This part closes the rear of a robot hand's motor box and carries the whole hand. Datum: centre of the joint with the box, y toward the thumb, z up.

- Box end: 120 x 119 mm, corners R22. Its four M3 screws run vertically at y ±53, 6.5 mm forward of the joint, out of faces at z ±33 and on to z ±24. Between these faces both its sides are open, from the joint to 33.5 mm forward.
- Mount behind: four M4 screws at y ±28, z ±22. Moment 20 N m.
- Circuit board: holes at y -10 and 38, z -32 and 24; its back lies 3 mm forward of the joint.
- USB adapter, 48 x 18 x 14.6 mm, centred at y 17, z 44.5, its back in the board's plane.
- Rocker switch: cut-out 28.5 x 11 mm, panel 0.8 to 2.5 mm, centred at y -32, z -44.
- Cables of 5 and 3.5 mm leave toward -y and need strain relief. The first comes from the board's socket at y -14.5, z 12.5, 7.3 mm forward of the joint, the second from the adapter's end at y -7.

Warm, dry; 10 a year.

Everything inside grows from one flat face, so I print the plate in PETG on its outer face. It is a tray 7 mm deep with a 3 mm floor and a 4 mm rim.

The 20 N m over 44 mm between the M4 rows gives about 230 N on each of two screws. They pull on heat-set inserts in 11 mm bosses. Ribs 13 mm high lead from there to four lugs, which reach into the box's side openings and hold M3 nuts in hexagonal pockets.

The board sits on four 7 mm posts with 2.3 mm pilot holes for thread-forming screws. The adapter lies between end walls under four snap hooks, so it needs no screws. Round the switch the floor is thinned to 2.5 mm, the most its catches accept. Each cable lies in a groove on a block, with a 3 x 1.5 mm hole across the block 1 mm under it, for a 2.5 mm cable tie that straps the cable down. A sprung fork would only guide it: with legs 1.6 mm thick that spring 0.1 mm each, the cable slides at about 1 N. Nor would the legs bear a pull: the second cable runs down over its block and leaves toward -y, which would bend one leg flatwise and break it at about 5 N. The groove is only a quarter of the cable's size deep, so that the tie bears on the cable and not on the block. Pulled to 30 N, the tie presses the cable with about 50 N from above and from below, which at a friction of 0.4 holds 2 x 50 x 0.4 = 40 N. The blocks, 6 mm long and 7.5 and 6 mm wide, take about 70 N at 20 MPa across the layers. The ties are threaded before the plate goes on the box.

The part in build123d (millimetres):

```python
"""Back plate. x runs to the rear and is 133 at the joint with the box; y and z are the brief's."""

import math
from build123d import *

BODY = (60, 60, 59.5, 22)  # half width at the top and at the bottom, half height, corner radius
BASE_END = 133
BACK_X, BACK_WALL = 140, 3
WINDOW_Z = 33
LUG_L, LUG_W, LUG_H = 13, 12, 9
LUG_BAR = 1.5  # a bar of this height joins each pair of lugs, behind the board
LUG_SCREWS = [(BASE_END - LUG_L / 2, y) for y in (-53, 53)]
WEDGE_SCREWS = [(y, z) for y in (-28, 28) for z in (-22, 22)]
M3_HOLE = 3.4
PILOT_3 = 2.3
POCKET_PLAY = 0.2
END_PLAY = 0.1
HOOK_W = 8
HOOK_T = 1.6
HOOK_HEAD = 1.2
BARB = 0.7
BOARD_T = 1.6
BOARD_X = 130
BOARD_AT = (14, -4)
BOARD_HOLES = [(x, y) for x in (-24, 24) for y in (-28, 28)]
INLET = (28.5, 16.5)
INLET_H = 2.7
SADDLE_Y, USB_SADDLE_Z, SADDLE_L, SADDLE_WALL = -40, 28, 6, 1.25  # the two cables are tied down on saddles
TIE_HOLE, TIE_ROOF = (3, 1.5), 1  # for a 2.5 mm cable tie, and its depth under the cable
ADAPTER, ADAPTER_AT, ADAPTER_HOOKS = (48, 18, 14.6), (17, 44.5), 28  # U2D2, a closed case
SWITCH_AT = (-32, -44)
ROCKER_SWITCH_L = 31  # rim length, in front of the panel
ROCKER_SWITCH_W = 14  # rim width
ROCKER_SWITCH_CUT_L = 28.5  # cut-out length
ROCKER_SWITCH_CUT_W = 11  # cut-out width
ROCKER_SWITCH_PANEL_MAX = 2.5  # thickest panel
USB_D = 3.5
SUPPLY_D = 5  # two cores of 1.5 mm2
UP = (Align.CENTER, Align.CENTER, Align.MIN)
DOWN = (Align.CENTER, Align.CENTER, Align.MAX)
CUT = Mode.SUBTRACT


def at(place, *point):
    return (place * Pos(*point)).position


def facing(point, way, x_dir=None):
    return Plane(point, x_dir=x_dir, z_dir=way).location


def bore(a, b, d):
    a, b = Vector(a), Vector(b)
    return Solid.make_cylinder(d / 2, (b - a).length, Plane(a, z_dir=b - a))


BOARD = facing((BOARD_X, *BOARD_AT), (-1, 0, 0), (0, -1, 0))
INLET_PLACE = BOARD * facing((*INLET, BOARD_T + INLET_H), (1, 0, 0), (0, 1, 0))
ADAPTER_PLACE = facing((BOARD_X, *ADAPTER_AT), (-1, 0, 0), (0, -1, 0))
SUPPLY_SADDLE = facing((INLET_PLACE.position.X, SADDLE_Y, INLET_PLACE.position.Z), (-1, 0, 0), (0, -1, 0))
USB_SADDLE = facing((BOARD_X - ADAPTER[2] / 2, SADDLE_Y, USB_SADDLE_Z), (-1, 0, 0), (0, 0, -1))
SWITCH_PLACE = facing((BACK_X, *SWITCH_AT), (1, 0, 0), (0, 1, 0))


def outline(x, sizes, inset=0.0):
    top, low, high, radius = (v - inset for v in sizes)
    with BuildSketch(Plane.YZ.offset(x)) as section:
        Polygon((-low, -high), (low, -high), (top, high), (-top, high), align=None)
        fillet(section.vertices(), radius)
    return section.sketch


def hook(height):
    """A snap hook that stands on the origin, and catches a part of that height which lies toward -x."""
    catch = height + END_PLAY
    with BuildPart() as arm:
        with BuildSketch(Plane.XZ):
            Polygon((0, 0), (HOOK_T, 0), (HOOK_T, catch + HOOK_HEAD), (0, catch + HOOK_HEAD), (-BARB, catch + 0.2), (-BARB, catch), (0, catch), align=None)
        extrude(amount=HOOK_W / 2, both=True)
    return arm.part


NUT_SEAT = WINDOW_Z - LUG_H + 2.6


def saddle(d, height):
    """A block with a shallow groove for a cable of diameter d, which lies along x, and a hole for the tie that straps it down."""
    with BuildPart() as block:
        with BuildSketch(Plane.YZ):
            with Locations((0, -height)):
                Rectangle(d + 2 * SADDLE_WALL, height - d / 4, align=(Align.CENTER, Align.MIN))  # lower than the cable, which the tie must reach
            Circle(d / 2, mode=CUT)
        extrude(amount=SADDLE_L / 2, both=True)
        with Locations((0, 0, -d / 2 - TIE_ROOF)):
            Box(TIE_HOLE[0], 2 * d + 10, TIE_HOLE[1], align=DOWN, mode=CUT)
    return block.part


def adapter_cradle(deep):
    """Two seats with end walls, and four snap hooks that stand on a pad."""
    pad, (long, wide, high) = BASE_END - BOARD_X, ADAPTER
    catch = hook(pad + high)
    with BuildPart() as cradle:
        with Locations((0, 0, -pad)):
            Box(ADAPTER_HOOKS + HOOK_W + 2, wide + 7, deep - pad, align=DOWN)
        with Locations((0, 0, -deep)):
            with GridLocations(long - 2, 1, 2, 1):
                Box(8, wide - 6, deep + 3, align=UP)
        Box(long + 2 * POCKET_PLAY, wide, high, align=UP, mode=CUT)
        with Locations(*[Pos(x * ADAPTER_HOOKS / 2, s * (wide / 2 + END_PLAY), -pad) * Rot(0, 0, s * 90) for x in (-1, 1) for s in (-1, 1)]):
            add(catch)
    return cradle.part


floor = BACK_X - BACK_WALL
posts = [at(BOARD, *p, 0) for p in BOARD_HOLES]
with BuildPart() as plate:
    extrude(outline(BASE_END, BODY), amount=BACK_X - BASE_END)
    chamfer(plate.faces().sort_by(Axis.X)[-1].edges(), 0.6)
    extrude(outline(BASE_END, BODY, 4), amount=floor - BASE_END, mode=CUT)
    with BuildSketch(Plane.YZ.offset(BASE_END)):  # ribs from the mount's M4 screws to the lugs
        with Locations(*[(0, s * (WINDOW_Z - LUG_H / 2 - 2)) for s in (-1, 1)]):
            Rectangle(2 * BODY[0] - 6, LUG_H + 4)
        with Locations(*WEDGE_SCREWS):
            Circle(5.5)
    extrude(amount=floor - BASE_END)
    add([bore((floor, p.Y, p.Z), p, 7) for p in posts])
    add([saddle(SUPPLY_D, floor - SUPPLY_SADDLE.position.X).moved(SUPPLY_SADDLE), saddle(USB_D, BASE_END - USB_SADDLE.position.X).moved(USB_SADDLE)])
    add(adapter_cradle(floor - BOARD_X).moved(ADAPTER_PLACE))
    for s in (-1, 1):
        with Locations((BASE_END - LUG_BAR / 2, 0, s * (WINDOW_Z - LUG_H / 2 - 0.05))):
            Box(LUG_BAR, 2 * BODY[0], LUG_H - 0.1)
        for x, y in LUG_SCREWS:
            with Locations((x, math.copysign(BODY[0] - LUG_W / 2, y), s * (WINDOW_Z - LUG_H / 2 - 0.05))):
                Box(LUG_L, LUG_W, LUG_H - 0.1)
            add(bore((x, y, 0), (x, y, s * WINDOW_Z), M3_HOLE), mode=CUT)
            with BuildSketch(Plane((x, y, s * NUT_SEAT), (1, 0, 0), (0, 0, -s))):
                RegularPolygon(2.85, 6, major_radius=False)
            extrude(amount=5, mode=CUT)
    add([bore((BACK_X - 1, p.Y, p.Z), p, PILOT_3) for p in posts], mode=CUT)
    add([bore((BASE_END - LUG_BAR, y, z), (BACK_X, y, z), 5) for y, z in WEDGE_SCREWS], mode=CUT)
    with Locations(SWITCH_PLACE):
        Box(ROCKER_SWITCH_CUT_L + 0.2, ROCKER_SWITCH_CUT_W, 10, mode=CUT)
    with Locations(SWITCH_PLACE * Pos(0, 0, -ROCKER_SWITCH_PANEL_MAX)):
        Box(ROCKER_SWITCH_L + 3, ROCKER_SWITCH_W + 1, 5, align=DOWN, mode=CUT)

result = plate.part
```
